Hold a toy spider's motor, with its off-centre weight, in the belly tray. Datum: floor under the abdomen, y to the head, z up, mm.

- Motor: 6 across, axis at x 0, z 15.5, y 7.65 to 17.65, cradled from below. Weight: sweeps 5.5 across, y 2.65 to 6.15, 0.5 N at 200 Hz.
- Tray: supports at z 9.3, front pair 9.1. Posts of 1.5 at (±6.15, 13.2), (±9.3, −5.3). Curbs: (±12.7, −3.5), (±13.1, −0.5), (±13.1, 3), (±12.7, 6), (±12.1, 8), (±10, 12). Front leg sockets: from y 14.9 forward. Rear screw bosses: 6.2 across at (±7, −10.3). Cell bay: x ±7.1 behind y 0.8, x ±3.0 behind 1.5. Hold down two flanges: x ±8.2, y 0.8 to 9.2, z 9.3.
- Above: leg eyes lie on z 10.5. Their 2.6 pins reach z 9.4 at (±8.1, 9.9), (±10.2, 5.1), (±10.3, −1.3) and push sideways with 30 N. Feet 1.5 square reach z 9.7 at (±12.25, 7.75).
- Two 0.5 leads cross it, clear of the weight.

Yearly need: one million.

Two jobs share one ABS moulding: an arch for the motor and a deck for the legs.

The arch is 1 mm thick, and its seat is 0.08 mm smaller than the can. The front supports lie 0.2 mm below the deck, so closing the posts pulls the arch hard onto the motor before the deck can rest. Over the weight the arch widens into a hood with 0.8 mm of room, which keeps the leads away. Two pairs of ribs on top take both leads side by side. Beside the leads the gap is 0.91 mm, for 1.0 mm of lead, which pinches them by 0.09 mm. With each rib 0.05 mm further out, the gap would be 1.01 mm and grip nothing.

The deck fills the 1.2 mm between supports and leg eyes. It covers the flanges and runs back beside the cell bay. Six sockets of 2.8 mm take the leg pins: at 30 N over about 0.65 mm of contact, 30 / (2.6 × 0.65) is 18 MPa. Its edge, 0.1 mm inside the curbs, is notched for the feet.

Tunnel, hood and post holes open downward, for one core.

The part in CadQuery (millimetres):

```python
"""Motor clamp."""

import math
import cadquery as cq

SEAM = 10.5  # height of the joint between shell and tray
DRAFT = 1.0
RIB = 1.0
PLAY = 0.15  # a side, between moulded faces that hold 0.1
WEIGHT_Y = 4.4  # at the toy's centre of mass, so that its sideways shake doesn't steer
WEIGHT_D = 5.5
WEIGHT_LONG = 3.5
WEIGHT_CLEAR = 0.8
MOTOR_D = 6
MOTOR_Z = 15.5
MOTOR_GRIP = 0.08
MOTOR_STOP = 0.7
WEIGHT_GAP = MOTOR_STOP + WEIGHT_CLEAR  # from the can's face
MOTOR_FACE = WEIGHT_Y + WEIGHT_LONG / 2 + WEIGHT_GAP  # the shaft points to the rear, the leads to the head
DECK_THICK, ARCH_WALL = 1.2, 1.0
DECK_Z = SEAM - DECK_THICK
DECK_PLAN = ((3.05, 1.35), (7.5, 1.35), (7.5, -6.9), (10.7, -6.9), (12.5, -4), (13, -0.5), (13, 3), (12.6, 6), (12, 8), (9.9, 12), (8.6, 14.7), (3.05, 14.7))
ARCH_SPAN = (2.2, 14)  # a hood round the weight, then the seat on the can
HOOD_GROW = (WEIGHT_D - MOTOR_D) / 2 + WEIGHT_CLEAR
STAKES = ((6.15, 13.2), (9.3, -5.3))  # each has room for a hot tip 4 across
STAKE_D = 1.5
LEAD_D = 0.5
CLIPS, CLIP_LONG, CLIP_HIGH = ((6, HOOD_GROW), (12, 0)), 3, 1.2  # pairs of ribs that grip two leads on the arch: y, and how much the arch is raised there
PIVOTS = ((6.5, 17.2), (8.1, 9.9), (10.2, 5.1), (10.3, -1.3))
SOCKET_D = 2.8
BRACE_CORNER = 0.5
FOOT = (12.25, 7.75)
FOOT_SIZE = 1.5
FOOT_PLAY = 0.1


def mirrored(half):
    """The points of a right half and their mirror images, once round."""
    return [*half, *((-x, y) for x, y in reversed(half) if x)]


def post(at, d, z0, z1, draft=DRAFT):
    """A round post or core pin, d across at its tip z1, and wider by the draft toward its root z0."""
    root = d / 2 + abs(z1 - z0) * math.tan(math.radians(draft))
    return cq.Solid.makeCone(root, d / 2, abs(z1 - z0), cq.Vector(*at, z0), cq.Vector(0, 0, z1 - z0))


def block(at, size, z0, z1, draft=DRAFT, corner=0.0):
    """A rib or pocket of that size at its tip z1, and wider by the draft toward its root z0."""
    grow = abs(z1 - z0) * math.tan(math.radians(draft))
    root = cq.Sketch().rect(size[0] + 2 * grow, size[1] + 2 * grow)
    tip = cq.Sketch().rect(size[0], size[1])
    if corner:
        root = root.vertices().fillet(corner + grow)
        tip = tip.vertices().fillet(corner)
    return (
        cq.Workplane("XY")
        .placeSketch(root, tip.moved(cq.Location(cq.Vector(0, 0, z1 - z0))))
        .loft(ruled=True)
        .translate((*at, z0))
    )


def brace_feet(z0, z1, play=0.0):
    """The square feet that come from above, from z0 down to z1, or with play their slots."""
    return [block(at, (FOOT_SIZE + 2 * play,) * 2, z0, z1, DRAFT / 2, BRACE_CORNER + play) for at in mirrored([FOOT])]


def motor_arch(grow=0.0):
    """The tunnel over the motor, or with grow its wall."""
    r, spread = MOTOR_D / 2 + grow, (MOTOR_Z - DECK_Z) * math.tan(math.radians(DRAFT))
    return (
        cq.Workplane("XZ", origin=(0, sum(ARCH_SPAN) / 2, 0))
        .moveTo(r, MOTOR_Z)
        .threePointArc((0, MOTOR_Z + r), (-r, MOTOR_Z))
        .lineTo(-r - spread, DECK_Z)
        .lineTo(r + spread, DECK_Z)
        .close()
        .extrude(10, both=True)
    )


def arch_between(grow, y0, y1):
    """A length of the tunnel or of its wall, with drafted ends."""
    return motor_arch(grow).intersect(
        block((0, (y0 + y1) / 2), (12, y1 - y0), DECK_Z, MOTOR_Z + MOTOR_D, DRAFT / 2)
    )


def weight_room():
    return arch_between(HOOD_GROW, 0, MOTOR_FACE - MOTOR_STOP)


def make_motor_clamp():
    clamp = (
        cq.Workplane("XY", origin=(0, 0, DECK_Z))
        .polyline(DECK_PLAN)
        .close()
        .extrude(DECK_THICK)
        .edges("|Z")
        .fillet(0.6)
        .mirror("YZ", union=True)
        .union(arch_between(ARCH_WALL, MOTOR_FACE - MOTOR_STOP, ARCH_SPAN[1]))
        .union(arch_between(HOOD_GROW + ARCH_WALL, ARCH_SPAN[0], MOTOR_FACE - MOTOR_STOP + ARCH_WALL))  # the hood keeps the leads off the weight
    )
    for y, raised in CLIPS:
        crest = MOTOR_Z + MOTOR_D / 2 + raised + ARCH_WALL
        for side in (1, -1):
            clamp = clamp.union(block((side * (LEAD_D + RIB / 2 - 0.03), y), (RIB, CLIP_LONG), crest - 0.6, crest + CLIP_HIGH))  # with the draft, pinches the leads by 0.09
    clamp = clamp.cut(motor_arch(-MOTOR_GRIP / 2))  # seat for the 6 mm can
    clamp = clamp.cut(weight_room())
    for at in mirrored(PIVOTS[1:]):
        clamp = clamp.cut(post(at, SOCKET_D, SEAM + 0.1, DECK_Z - 0.1, DRAFT / 2))
        clamp = clamp.cut(post(at, SOCKET_D, SEAM + 0.1, SEAM - PLAY, 45))
    for slot in brace_feet(SEAM + 0.1, DECK_Z - 0.1, FOOT_PLAY):
        clamp = clamp.cut(slot)
    for at in mirrored(STAKES):
        clamp = clamp.cut(post(at, STAKE_D + 0.2, DECK_Z, SEAM, 3))
    return clamp


result = make_motor_clamp()
```
